Small gears in a servo turn on fixed steel pins, 2.0 mm across, hardened and ground. The pins' ends sit in a housing of glass-filled nylon, and your part goes between pin and housing. Each servo has four, so 80,000 a year.

Datum: the housing's face, z=0, on the pin's axis. The housing has a blind hole 3.2 mm across and 1.4 deep, in a boss 4.9 across. The hole's mouth has a 0.15 chamfer, the pin's ends 0.2. A gear's end face turns at z=0.4 and may rub; it should never reach the nylon. The pin slides in by hand at assembly and the hole's floor traps it. At stall the pin pushes sideways with up to 150 N. There is grease, and vibration that must not work the part loose.

Chamfers carry nothing. Bare, the pin would bear on 1.4 - 0.15 - 0.2 = 1.05 mm, press on the nylon with 150 / (2.0 x 1.05) = 71 MPa and slowly widen the hole. A bush with a 3.2 mm shank, 1.3 long, bears on 1.3 - 0.15 - 0.15 = 1.0 mm and brings that down to 150 / (3.2 x 1.0) = 47 MPa. Brass from bar turns fast and is a good face for a gear to rub on.

The shank is turned to 3.23 mm and then knurled, so it bites into the nylon and vibration can't walk it out. It is 1.3 long with a 0.15 chamfer to start it in the hole, and ends 0.1 short of the floor. A shank of the hole's full depth, 1.4, has nothing to spare: in a hole moulded 0.05 shallow it lands first and the flange stands 0.05 proud, which takes half the gear's float.

A flange 4.0 across and 0.3 thick stops it at the right depth and serves as the thrust face, leaving 0.1 mm of float to the gear. The bore is 2.01 mm, a sliding fit, with a small 90° countersink on the flange side to guide the pin. Shank and bore are cut in one chucking, so they share an axis.

CAD program (FreeCAD, mm):

```python
"""Pin bush. Shank from z = 0, flange on top; the housing's face, the brief's z = 0, lies at z = 1.3 here."""

import FreeCAD as App
import Part
from FreeCAD import Vector

PIN_D = 2.0
BUSH_BORE_D = PIN_D + 0.01  # the pins slide in, and the floors of the bush holes trap them
BUSH_D = 3.2
BUSH_L = 1.3  # 0.1 less than the hole's depth, so that the flange lands first
BUSH_FLANGE_D = 4.0
BUSH_FLANGE_T = 0.3
BUSH_PRESS = 0.03
EDGE = 0.15  # lead-in on small turned parts

bush = Part.makeCylinder((BUSH_D + BUSH_PRESS) / 2, BUSH_L)
bush = bush.makeChamfer(EDGE, [e for e in bush.Edges if e.CenterOfMass.z < 0.01])
flange = Part.makeCylinder(BUSH_FLANGE_D / 2, BUSH_FLANGE_T, Vector(0, 0, BUSH_L))
bush = bush.fuse(flange).removeSplitter()

bore = Part.makeCylinder(BUSH_BORE_D / 2, BUSH_L + BUSH_FLANGE_T)
countersink = Part.makeCone(
    BUSH_BORE_D / 2, BUSH_BORE_D / 2 + EDGE, EDGE, Vector(0, 0, BUSH_L + BUSH_FLANGE_T - EDGE)
)
bush = bush.cut(bore).cut(countersink).removeSplitter()

result = bush
Part.show(result)
```
